A field rover carries its solar module overhead, tilted by hand toward the sun. Design the support between the frame and the module's two pivots.

Datum: centre line, tops of the two frame rails.

- The module is 340 mm wide and weighs 2 kg. It pivots on an M5 bolt at each side, 274 mm up, with a 1 mm friction washer, 25 mm across, between module and support.
- It must tilt at least 30° each way. At each side two screw heads, 5.5 mm across, stand on the module 20 mm ahead of and behind the pivot; they should meet the support as end stops.
- The rails offer one M4 screw each, 91.5 mm from the centre.
- Covers below slide out lengthwise under the support, so nothing may hang below the rails' tops.
- Side jolts of 1 g; some sway is acceptable.
- Outdoors, one a year.

Two separate posts would each need a stiff foot on a single screw. One strip bent into a U joins them: its base lies across both rails, and each screw steadies the other post. It is laser-cut, bent twice and painted.

The stops set the width. With a 25 mm strip, the heads touch at acos((25 + 5.5) / 2 / 20) = 40°. A 30 mm strip would stop the module at 27°.

The posts are 342 mm apart inside, for the module and its two washers. Their tops are rounded about the pivot, so the friction washer is backed all round.

A 1 g side jolt puts 10 N on each pivot, which is 2.7 N m at the base. The module's weight adds 0.8 N m at the rail screws, where a 5 mm hole leaves 20 mm of strip. In 4 mm sheet that is 3.5 N m / 53 mm³ = 66 MPa, well under yield. The module then sways some 15 mm, the price of slim posts.

CAD program (build123d, mm):

```python
"""Panel yoke. Both posts in one bent strip."""

import math
from build123d import *

BAR = 25
RAIL_X = 104  # outer face of the rails, from the centre line
RIVET_X = RAIL_X - BAR / 2
M4_HOLE = 4.5
M5_HOLE = 5.5
PANEL_W = 340
YOKE_H = 274
YOKE_T = 4
YOKE_R = 6
YOKE_INSIDE = PANEL_W / 2 + 1
CUT = Mode.SUBTRACT


def bosses(spots, d, ends, axis="Z", mode=Mode.ADD):
    """Cylinders along an axis; a spot gives the two other coordinates, in the order x, y, z."""
    middle = sum(ends) / 2
    centres = [{"X": (middle, a, b), "Y": (a, middle, b), "Z": (a, b, middle)}[axis] for a, b in spots]
    with Locations(*centres):
        Cylinder(d / 2, abs(ends[1] - ends[0]), rotation={"X": (0, 90, 0), "Y": (90, 0, 0), "Z": (0, 0, 0)}[axis], mode=mode)


def holes(spots, d, ends, axis="Z"):
    bosses(spots, d, ends, axis, CUT)


def both(size):
    return -size / 2, size / 2


def grid(centre, across, along=0):
    """The corners of a rectangle, or the ends of a line."""
    return sorted({(centre[0] + x, centre[1] + y) for x in both(across) for y in both(along)})


def outline(points, radius=0):
    """A sketch with straight sides, and rounded corners if a radius is given."""
    with BuildSketch() as sketch:
        with BuildLine():
            Polyline(*points, close=True)
        make_face()
        if radius:
            fillet(sketch.vertices(), radius)
    return sketch.sketch


def strip(points, t, r):
    """The section of a sheet, t thick, along a centre line that is bent at the inside radius r."""
    line = [Vector(*p) for p in points]
    ways = [(b - a).normalized() for a, b in zip(line, line[1:])]
    sides = [Vector(-w.Y, w.X) for w in ways]
    shifts = [s * (t / 2) for s in (sides[0], *((a + b) / (1 + a.dot(b)) for a, b in zip(sides, sides[1:])), sides[-1])]
    with BuildSketch() as section:
        add(outline([p - s for p, s in zip(line, shifts)] + [p + s for p, s in zip(line, shifts)][::-1]))
        for k in range(1, len(line) - 1):
            turn = math.copysign(1, ways[k - 1].cross(ways[k]).Z)
            for side, radius in ((turn, r), (-turn, r + t)):
                fillet(section.vertices().sort_by_distance(line[k] + shifts[k] * side)[0], radius)
    return section.sketch


x, top = YOKE_INSIDE + YOKE_T / 2, YOKE_H + BAR / 2
with BuildPart() as yoke:
    extrude(Plane.XZ * strip([(-x, top), (-x, YOKE_T / 2), (x, YOKE_T / 2), (x, top)], YOKE_T, YOKE_R), BAR / 2, both=True)
    with BuildSketch(Plane.YZ):
        with Locations((0, top)):
            Rectangle(BAR, BAR)
        with Locations((0, YOKE_H)):
            Circle(BAR / 2, mode=CUT)
    extrude(amount=PANEL_W, both=True, mode=CUT)
    holes([(0, YOKE_H)], M5_HOLE, both(2 * PANEL_W), "X")
    holes(grid((0, 0), 2 * RIVET_X), M4_HOLE + 0.5, (0, YOKE_T))

result = yoke.part
```
